One tip of a camera cradle has nuts, screw ends and a pivot sticking out, where hands and leads can catch. Cover it neatly, with no screws visible outside. Datum: the pivot's axis on the tip flange's outer face; x outward, y rearward, z up. Seen from the front it is the left tip, so these axes are a left-handed set.

- Lock nuts sit at y 14.5, z ±6, with screw ends 6.2 mm out. The pivot ends 2.4 mm out.
- Fixing: two M3 screws from inside the flange at y 7.2, z -11.1 and y -7.2, z 11.1, reaching 4.1 mm out.
- Cradle plates, 1.9 mm thick, flank the flange with inner faces at y ±20.5. They reach down to z -17. Their outer edge slants from 3.6 mm out there to 13.6 mm out at z 20.5, and curves on to 14.1 mm out at z 30.

Outward, 50 mm is free. There is no load beyond handling. It flies, so keep it light. Outdoors, 0 to 40 °C. Quantity: 400 a year.

The cover has to wrap round nuts, plates and their slanting edges, yet carries nothing. At 400 a year, a thin printed shell in PA12 suits that: powder printing allows the curved skin, the hollow inside and the bosses without a mould.

The walls are 1.3 mm, but the borders over the plates' edges are solid, up to about 6 mm thick, and so is the lowest 5 mm of the foot. The skin bulges to about 21.6 mm from the flange, well clear of the screw ends at 6.2. The back is open toward the flange down to 10 mm below the pivot, so the nuts have room.

Two bosses, 8.5 mm in diameter, reach from the skin to the flange and are all that touches it. Each has a 4 mm hole, 5.5 mm deep, for a heat-set M3 insert 4 mm long; the spare depth takes melted plastic. The screws come from inside the flange, so none shows.

The sides are rebated where the cradle plates pass, with 0.3 mm of play for printing tolerance. This lets the skin overlap the plates' edges. At the top the cover has a narrow mouth with an inner wall.

The model, in build123d:

```python
"""Tip cover. Outward is -x here, and the brief's datum lies at (-85.4, 0, -30)."""

from math import cos, hypot, radians, sin
from build123d import *

THICK = 1.9
TILT_DROP = 30
TRACK_OUT = 99.5
CRADLE_Y = 20.5
STEP_Z = -9.5
TIP_Z = -47
TIP_X = 89
FLANGE_X = 83.5
EAR_R = 13.2
EAR_ANGLE = 33
COVER_ROWS = [(-3, -18, 23, (104, 100, 99, 99, 98)), (-8, -19, 25, (102, 100, 100, 101, 102)), (-14, -21, 25, (101, 101, 103, 105, 106)), (-20, -23, 25, (101, 102, 105, 107, 106)),
              (-27, -24, 25, (100, 101, 103, 105, 104)), (-34, -25, 24, (99, 99, 100, 101, 101)), (-42, -25, 23, (97, 97, 97, 98, 98)), (-49, -24, 22, (95, 95, 95, 95, 95)), (-54, -21, 20, (92, 92, 92, 92, 92))]
COVER_STATIONS, COVER_CORNER, COVER_BACK = (0.12, 0.35, 0.53, 0.71, 0.88), 4.5, 89.4
COVER_MOUTH = [(-20, 97), (0, 94.5), (20, 93)]  # along the inner wall: place, and how far out it lies
COVER_ROOF, COVER_SKIRT, COVER_PLAY = (-4, -7), -16, 0.3  # heights of the inner wall's top at the mouth and at the back, and of its foot
COVER_WALL, COVER_BOSS_D, COVER_SILL = 1.3, 8.5, -40  # below the sill the back is closed
INSERT_D, INSERT_L, INSERT_ROOM = 4, 4, 1.5  # heat-set M3 inserts, for screws from inside the flange


def polar(radius, angle):
    """A point at an angle from the top, positive toward +x."""
    return radius * sin(radians(angle)), radius * cos(radians(angle))


def outline(*corners):
    """A face through corners (x, y, fillet, point on the arc to the next corner); the last two may be left off."""
    edges = [Edge.make_three_point_arc(a[:2], a[3], b[:2]) if len(a) > 3 else Edge.make_line(a[:2], b[:2]) for a, b in zip(corners, corners[1:] + corners[:1])]
    with BuildSketch() as face:
        add(Face(Wire(edges)))
        for corner in corners:
            if len(corner) > 2 and corner[2]:
                fillet(face.vertices().sort_by_distance((*corner[:2], 0))[0], corner[2])
    return face.sketch


COVER_SCREWS = [(y, z - TILT_DROP) for y, z in (polar(side * EAR_R, -EAR_ANGLE) for side in (-1, 1))]


def cover_section(front, rear, outs):
    """Seen from above: straight along both sides, and one curve round the outside."""
    ends = [(COVER_CORNER - outs[0], front), (COVER_CORNER - outs[-1], rear)]
    with BuildSketch() as section:
        with BuildLine():
            Spline(ends[0], *[(-out, front + share * (rear - front)) for out, share in zip(outs, COVER_STATIONS)], ends[1], tangents=[(-1, 0), (1, 0)], tangent_scalars=(1, 1))
            Polyline(ends[1], (-FLANGE_X, rear), (-FLANGE_X, front), ends[0])
        make_face()
    return section.sketch


def cover_room_rows(wall):
    """The rows of the room inside a wall, from the open top to the floor; the wall is measured square to the skin."""
    rows = []
    for above, (z, front, rear, outs), below in zip(COVER_ROWS[:1] + COVER_ROWS, COVER_ROWS[:-1], COVER_ROWS[1:]):
        slopes = [(a - b) / (above[0] - below[0]) for a, b in zip(above[3], below[3])]
        rows.append((z, front + wall, rear - wall, [out - wall * hypot(1, slope) for out, slope in zip(outs, slopes)]))
    return [(rows[0][0] + 0.3, *rows[0][1:]), *rows[1:]]


def cover_body(rows):
    with BuildPart() as body:
        for z, *row in rows:
            with BuildSketch(Plane.XY.offset(z)):
                add(cover_section(*row))
        loft()
    return body.part


def cover_inner_wall():
    """The wall on the mouth's inner side, with the roof that closes the cover behind it."""
    high, low = COVER_ROOF
    with BuildPart() as wall:
        for y, out in COVER_MOUTH:
            with BuildSketch(Plane.XZ.offset(-y)):
                add(outline((-out, COVER_SKIRT), (-out, high, 1), (1 - COVER_BACK, low), (1 - COVER_BACK, low - 1.2 * COVER_WALL), (COVER_WALL - out, high - 1.6 * COVER_WALL), (COVER_WALL - out, COVER_SKIRT)))
        loft()
    return wall.part


face_x, side_y = FLANGE_X + THICK, CRADLE_Y - COVER_PLAY
mid_wall = cover_body(cover_room_rows(COVER_WALL / 2))  # inner wall and bosses end in it
with BuildPart(mode=Mode.PRIVATE) as room:
    add(cover_body(cover_room_rows(COVER_WALL)))
    Box(4 * TRACK_OUT, 2 * (side_y - COVER_WALL), 2 * TRACK_OUT, mode=Mode.INTERSECT)
    with Locations((-COVER_BACK - COVER_WALL, 0, COVER_SILL)):
        Box(20, 2 * side_y, 20, align=(Align.MIN, Align.CENTER, Align.MAX), mode=Mode.SUBTRACT)
with BuildPart() as cover:
    add(cover_body(COVER_ROWS))
    add(room.part, mode=Mode.SUBTRACT)
    add(cover_inner_wall() & mid_wall)
    with BuildSketch(Plane.XZ):  # open toward the flange and its nuts
        add(outline((-COVER_BACK, -60), (0, -60), (0, 0), (-COVER_BACK - 6, 0), (-COVER_BACK, COVER_ROOF[1] + 1)))
    extrude(amount=30, both=True, mode=Mode.SUBTRACT)
    for side in (-1, 1):  # rebates for the cradle plates
        with BuildSketch(Plane.XZ.offset(side * side_y)):
            add(outline((-TIP_X - COVER_PLAY, TIP_Z - COVER_PLAY), (0, TIP_Z - COVER_PLAY), (0, 0), (-TRACK_OUT - 0.4, 0), (-TRACK_OUT - 0.2, STEP_Z)))
        extrude(amount=side * 10, mode=Mode.SUBTRACT)
    with BuildPart(mode=Mode.PRIVATE) as bosses:
        with BuildSketch(Plane.YZ.offset(-face_x)):
            with Locations(*COVER_SCREWS):
                Circle(COVER_BOSS_D / 2)
        extrude(amount=-25)
    add(bosses.part & mid_wall)
    with Locations(*[Plane((-face_x, y, z), z_dir=(1, 0, 0)) for y, z in COVER_SCREWS]):
        Hole(INSERT_D / 2, INSERT_L + INSERT_ROOM)

result = cover.part
```
